Design the cover of a stackable cleanroom box for 25 wafers: it keeps out dust, snaps shut, opens with at most 30 N a side, shows whether wafers are inside, and is made 100,000 times a year. Taking heights from its lower edge, it lands on a 203 x 163.5 mm rim round a lip of 198.8 x 159.3 mm, 9.2 mm high and notched midway along each end; each 159.3 mm side of the lip has two lugs 8 mm wide, 17 mm off its middle, with undersides at 4 mm and tips 1.7 mm proud. Midway along the same sides, a finger pocket 64 mm wide and 12.5 mm deep opens the rim from 14.7 mm below the cover's edge to 4 mm above it, so that fingers can pull that edge outward. Inside, a wafer carrier's 174 x 142 mm top, with 4 mm pins at two corners, lies at 88.5 mm and must not rise 1 mm, and a spring strip with four 2.6 mm holes at 33.3 mm pitch, 2 mm thick there, pushes up with 30 N against an arc of 86 mm radius whose top is at 92 mm; above, the next box stands at 94 mm with 3.8 mm steps under its corners and loads the cover with 70 N.

To snap shut without slits that admit dust, the cover uses its own side wall as the spring: skirt and wall bow outward together over the lugs. Two eyes of 10 x 3.4 mm on each side then drop over them with 0.15 mm of play below. The eyes go right through, so plain outside slides can mould them; tape must cover them in transport.

Natural PP, injection moulded 2 mm thick, is translucent and bends repeatedly. The skirt is 1.8 mm thick and clears the lip by 0.3 mm; a bevel at each end enters the lip's notch.

An arched crown gives the spring strip its 86 mm seat. Four plain 2.5 mm studs pass through the strip and are heat-staked into heads 5 mm across, so the mould needs no undercut there.

Eaves along both sides lie 0.5 mm above the carrier and stop it. Four corner pads rise 3.8 mm into the steps of the next box; being hollow, they also clear the pins.

CAD program (build123d, mm):

```python
"""Lid. The lid with its studs heat-staked over the retainer (the spring strip), or with plain studs as it is moulded.

Z is the height above the table under the box: the lid's lower edge, from which the brief counts, is at Z = 87 (SEAM_Z).
"""

from math import radians, tan
from build123d import *

LENGTH, WIDTH, HEIGHT = 203, 163.5, 184.8
WALL, RIM_WALL = 2, 1.8
FINE_DRAFT, DRAFT, WALL_DRAFT, STEP_DRAFT = 0.55, 1, 2.5, 5
EDGE_R, ROOT_R = 2.5, 0.8
FAR = 250  # length of a through cut
BOTH_WAYS = (Rot(Z=0), Rot(Z=180))
PITCH = 4.76
RIM_R, RIM_EDGE_R = 16, 2
SEAM_Z = 87
FLANGE_Z = 98.5
KEY_WIDTH, KEY_DEPTH, KEY_FLANK = 21, 3.5, 55
LIP_PLAY, LIP_CHAMFER = 0.3, 0.9
LIP_INSET = RIM_WALL + LIP_PLAY
HOOD_LENGTH, HOOD_WIDTH, HOOD_R = 191, 154.5, 10  # at the flange
ARCH_R, ARCH_Y = 88, 63
ARCH_LEDGE_X, ARCH_LEDGE_Z = 35, 172.5
VALLEY_X, VALLEY_Z = 47.5, 163.5
SHOULDER_X, SHOULDER_Z = 62.5, 181
EAVE_X, EAVE_Z = (77, 81), 178  # the step down along each shoulder
PAD_Y = 61
STUDS, STUD_PITCH = 4, 7 * PITCH  # each lies between two slots
STUD_D, STUD_HEAD_D, STUD_HEAD_H = 2.5, 5, 1.1
CROWN_Z = SHOULDER_Z - WALL
LEDGE_Z = 91
LUG_Y = 17
LUG_LAND = 0.5
EYE_WIDTH, EYE_HEIGHT, EYE_PLAY = 10, 3.4, 0.15
SKIRT_X = LENGTH / 2 - RIM_WALL
SPINE_T = 2.1


def slope(angle):
    return tan(radians(angle))


def both_sides(half):
    """A symmetric outline from the points of its +X half."""
    return half + [(-x, z) for x, z in reversed(half)]


def drafted_block(length, width, radius, z, height, draft, at=(0, 0)):
    """A block that narrows away from the plane z: upward, or downward if its height is negative."""
    with BuildPart(mode=Mode.PRIVATE) as block:
        with BuildSketch():
            RectangleRounded(length, width, radius) if radius else Rectangle(length, width)
        extrude(amount=abs(height), taper=draft)
    return Pos(*at, z) * Rot(X=0 if height > 0 else 180) * block.part


def drafted_slab(half_y, z, reach, draft):
    """All that lies between two drafted faces, which stand at +-half_y at the height z."""
    with BuildPart(mode=Mode.PRIVATE) as slab:
        with BuildSketch(Plane.YZ):
            Polygon(both_sides([(half_y + h * slope(draft), z - h) for h in (reach, -reach)]), align=None)
        extrude(amount=FAR, both=True)
    return slab.part


def rim_block(inset, z0, z1):
    """The rim's outline less an inset, narrowing from z0 to z1."""
    return drafted_block(LENGTH - 2 * inset, WIDTH - 2 * inset, RIM_R - inset, z0, z1 - z0, DRAFT)


def hood_block(inset, z, height, draft):
    """The outline of the lid's wall at its flange less an inset, narrowing away from z."""
    return drafted_block(HOOD_LENGTH - 2 * inset, HOOD_WIDTH - 2 * inset, HOOD_R - inset, z, height, draft)


def rim_keys(inset):
    """The bevel at the middle of each end rim, which keys the lid into the base's lip."""
    face = Plane((0, (KEY_DEPTH - WIDTH) / 2, FLANGE_Z - KEY_DEPTH / 2), x_dir=(1, 0, 0), z_dir=(0, -1, 1))
    with BuildPart(mode=Mode.PRIVATE) as keys:
        with BuildSketch(face.offset(-inset)):
            Polygon(both_sides([(KEY_WIDTH / 2 + inset + v / slope(KEY_FLANK), v) for v in (-KEY_DEPTH, KEY_DEPTH)]), align=None)
        extrude(amount=KEY_DEPTH)
        mirror(about=Plane.XZ)
    return keys.part


def creases(part, convex):
    """The sharp outside or inside edges of a shell's body, but for those round its mouth."""
    beside, found = {}, ShapeList()
    for face in part.faces():
        for edge in face.edges():
            beside.setdefault(edge, []).append(face)
    for edge, faces in beside.items():
        at = edge @ 0.5
        a, b = faces[0].normal_at(at), faces[-1].normal_at(at)
        if a.dot(b) < 0.98 and not SEAM_Z - 1 < at.Z < FLANGE_Z + 1 and part.is_inside(at + (a - b) * 0.1) != convex:
            found.append(edge)
    return found


def hood(inset):
    """The lid above its flange as a solid: its outside at inset 0, its room at inset WALL."""
    with BuildPart(mode=Mode.PRIVATE) as between_pads:
        with BuildSketch(Plane.XZ) as step:
            Polygon(both_sides([(EAVE_X[0], SHOULDER_Z), (EAVE_X[1], EAVE_Z), (LENGTH, EAVE_Z), (LENGTH, FAR)]), align=None)
            fillet(step.vertices(), 2 * WALL)
            offset(amount=inset)
        extrude(amount=FAR, both=True)
        add(drafted_slab(PAD_Y + inset, EAVE_Z, FAR, -STEP_DRAFT), mode=Mode.INTERSECT)
        fillet(creases(between_pads.part, convex=True).filter_by_position(Axis.Z, 0, HEIGHT).filter_by(Axis.Y, reverse=True), ROOT_R + inset)
    with BuildPart(mode=Mode.PRIVATE) as arch:
        with BuildSketch(Plane.XZ):
            with Locations((0, SHOULDER_Z - ARCH_R)):
                Circle(ARCH_R - inset)
        extrude(amount=FAR, both=True)
        add(drafted_slab(ARCH_Y - inset, ARCH_LEDGE_Z, HEIGHT - ARCH_LEDGE_Z + inset, STEP_DRAFT), mode=Mode.INTERSECT)
        fillet(arch.edges().filter_by(GeomType.ELLIPSE), EDGE_R - inset)
    with BuildPart(mode=Mode.PRIVATE) as body:
        add(hood_block(inset, FLANGE_Z - inset, HEIGHT - FLANGE_Z, WALL_DRAFT))
        # Valleys and end ledges between the shoulders
        with BuildSketch(Plane.XZ) as channel:
            Polygon(both_sides([(ARCH_LEDGE_X, ARCH_LEDGE_Z), (VALLEY_X, VALLEY_Z), (SHOULDER_X, VALLEY_Z),
                                (SHOULDER_X + (FAR - VALLEY_Z) * slope(WALL_DRAFT), FAR)]), align=None)
            fillet(channel.vertices(), 2 * WALL)
            offset(amount=inset)
        extrude(amount=FAR, both=True, mode=Mode.SUBTRACT)
        add(between_pads.part, mode=Mode.SUBTRACT)
        fillet(creases(body.part, convex=True), EDGE_R - inset)
        add(arch.part)
    return body.part


def eyes():
    """The openings for the +X lugs. They face the lip's outside, under the sealing tape."""
    with BuildPart(mode=Mode.PRIVATE) as openings:
        with BuildSketch(Plane.YZ.offset(SKIRT_X - LIP_PLAY)):
            with Locations((0, LEDGE_Z - EYE_PLAY + EYE_HEIGHT / 2)), GridLocations(2 * LUG_Y, 0, 2, 1):
                RectangleRounded(EYE_WIDTH, EYE_HEIGHT, LUG_LAND)
        extrude(amount=LIP_INSET + 1, taper=-FINE_DRAFT)
    return openings.part


staked = True

neck = Plane((0, 0, CROWN_Z - SPINE_T), z_dir=(0, 0, -1))
end_d = STUD_HEAD_D if staked else STUD_D
with BuildPart(mode=Mode.PRIVATE) as stud:
    with BuildSketch(neck):
        Circle(STUD_D / 2)
    extrude(amount=SPINE_T + WALL / 2, dir=(0, 0, 1))
    with BuildSketch(neck):
        Circle(end_d / 2)
    extrude(amount=STUD_HEAD_H * (STUD_HEAD_D / end_d) ** 2, taper=DRAFT)
    fillet(stud.edges().sort_by(Axis.Z)[0], ROOT_R)
with BuildPart() as lid:
    # Shell, flange and skirt, which lap the base's lip all round against dust; it is no airtight seal
    add(rim_block(0, SEAM_Z, FLANGE_Z))
    fillet(lid.edges().group_by(Axis.Z)[-1], RIM_EDGE_R)
    add(hood(0))
    flange = lid.faces().filter_by(Plane.XY).sort_by(Axis.Z)[1]
    fillet(flange.inner_wires()[0].edges(), ROOT_R)
    add(rim_keys(0), mode=Mode.SUBTRACT)
    add(rim_block(RIM_WALL, SEAM_Z, FLANGE_Z - WALL) - rim_keys(RIM_WALL), mode=Mode.SUBTRACT)
    chamfer(lid.faces().sort_by(Axis.Z)[0].inner_wires()[0].edges(), LIP_CHAMFER)
    add(hood(WALL), mode=Mode.SUBTRACT)
    add([turn * eyes() for turn in BOTH_WAYS], mode=Mode.SUBTRACT)
    # Studs for the retainer
    with GridLocations(0, STUD_PITCH, 1, STUDS):
        add(stud.part)

result = lid.part
```
